- Job: shield a robot's cable harness where it rises out of the hollow swing axis, so that it can't rub on the rim below or be caught by moving parts beside it.
- Datum: the swing axis, with z = 0 at the top rim of the fixed cable sleeve.
- Fixed sleeve: 112 mm bore, open at the top. The guard turns with the turret, up to 180° either way, and must leave no gap at the rim where a cable could slip out.
- Cable mast, also on the turret: 5 mm mild steel sheet, 76 mm wide. Its flat face stands 50.8 mm from the axis, from z = 150 to 394, and carries the guard.
- The harness is tied to the mast at z = 374. Hands must reach that tie. Branches leave above it and come back down outside the guard.
- Load: only the harness leaning and twisting inside, in some grease.
- Indoors, dusty. 400 a year.

The guard has to turn inside a fixed sleeve and touch a flat mast 50.8 mm from the axis. A round tube of 101.6 mm outside diameter does both: it meets the mast along a line and leaves (112 − 101.6) / 2 = 5.2 mm all round in the sleeve.

It is 300 mm long, from z = −20 to 280. The lower 20 mm sits inside the sleeve, so no cable can slip out sideways at the rim. The top ends 94 mm below the tie, which leaves room for hands. About 130 mm lies against the mast for welding.

The harness puts little load on it, so a 2 mm wall is enough and leaves a 97.6 mm bore. Mild steel welds to the mast, and the two are zinc plated together. The piece is sawn from stock tube. Square sawn edges would chafe the cables that lean and twist against them, so both ends are deburred and their edges rounded to 0.5 mm, inside and out, before the tube is welded and plated.

The model, in build123d:

```python
"""Harness guard. Its axis is the swing axis; z = 0 here lies 376 mm below the top rim of the fixed sleeve, the brief's datum."""

from build123d import *

GUARD, GUARD_WALL, GUARD_Z = 101.6, 2, (356, 656)  # a tube round the harness, where it rises out of the swing sleeve
GUARD_ROUND = 0.5  # on both sawn ends, inside and out, so that they don't chafe the cables


def point(axis, at, level):
    """The point at a level along an axis; across X it is given as (y, z), across Y as (x, z), across Z as (x, y)."""
    u, v = at
    return Vector({"X": (level, u, v), "Y": (u, level, v), "Z": (u, v, level)}[axis])


def rod(diameter, axis, low, high, at=(0, 0)):
    return Solid.make_cylinder(diameter / 2, abs(high - low), Plane(point(axis, at, min(low, high)), z_dir=point(axis, (0, 0), 1)))


def remove(*solids):
    add(list(solids), mode=Mode.SUBTRACT)


with BuildPart() as piece:
    add(rod(GUARD, "Z", *GUARD_Z))
    remove(rod(GUARD - 2 * GUARD_WALL, "Z", *GUARD_Z))
    fillet(piece.edges().filter_by(GeomType.CIRCLE), GUARD_ROUND)

result = piece.part
```
